A spring strut stands beside a suspension arm, and this part holds its lower pivot at the right distance. Measured from the arm's flat side, which is 10 mm high, the pivot's bush begins at 12 mm with a flange 11 mm across, and the strut's centre lies at 18.1 mm; one M4 screw passes through bush and part into the arm. The strut pushes across the screw with up to 105 N, outdoors in dust, and 40 parts are needed a year.

The strut's push acts 18.1 mm from the arm, so it tries to tilt the joint with 105 x 18.1 = 1,900 Nmm. A wide, square end resists that better than the bare screw.

The part is a plain sleeve, 12 mm long, turned from 6061-T6 bar in two set-ups so that both ends are faced. Its outside is 9 mm, nearly the full height of the arm's 10 mm side without overhanging it. The bore is 4.1 mm and keeps the sleeve centred on the screw.

On the end face, inside its broken edges, the tilt adds about 1,900 / 52.5 = 36 MPa. A screw tightened to 2 kN presses with more than that, so the joint stays closed.

The model, in CadQuery:

```python
"""Strut spacer."""

import cadquery as cq

LEAD_IN = 0.3
ARM_HALF = 37
FLANGE_T = 1
BUSH_L = 11.2
BUSH_BORE = 4.1
STRUT_X = 55.1
EYE_D = 10
STRUT_SPACER = STRUT_X - EYE_D / 2 - (BUSH_L - FLANGE_T - EYE_D) / 2 - FLANGE_T - ARM_HALF

edge = 0.3

# The turned outside, with broken edges
piece = cq.Workplane("XY").circle(9 / 2).extrude(STRUT_SPACER).edges("%CIRCLE").chamfer(edge)

# The bore has a lead-in at each end
piece = (
    piece.cut(cq.Workplane("XY").circle(BUSH_BORE / 2).extrude(STRUT_SPACER))
    .edges("%CIRCLE")
    .edges(cq.selectors.RadiusNthSelector(0))
    .chamfer(LEAD_IN)
)

result = piece
```
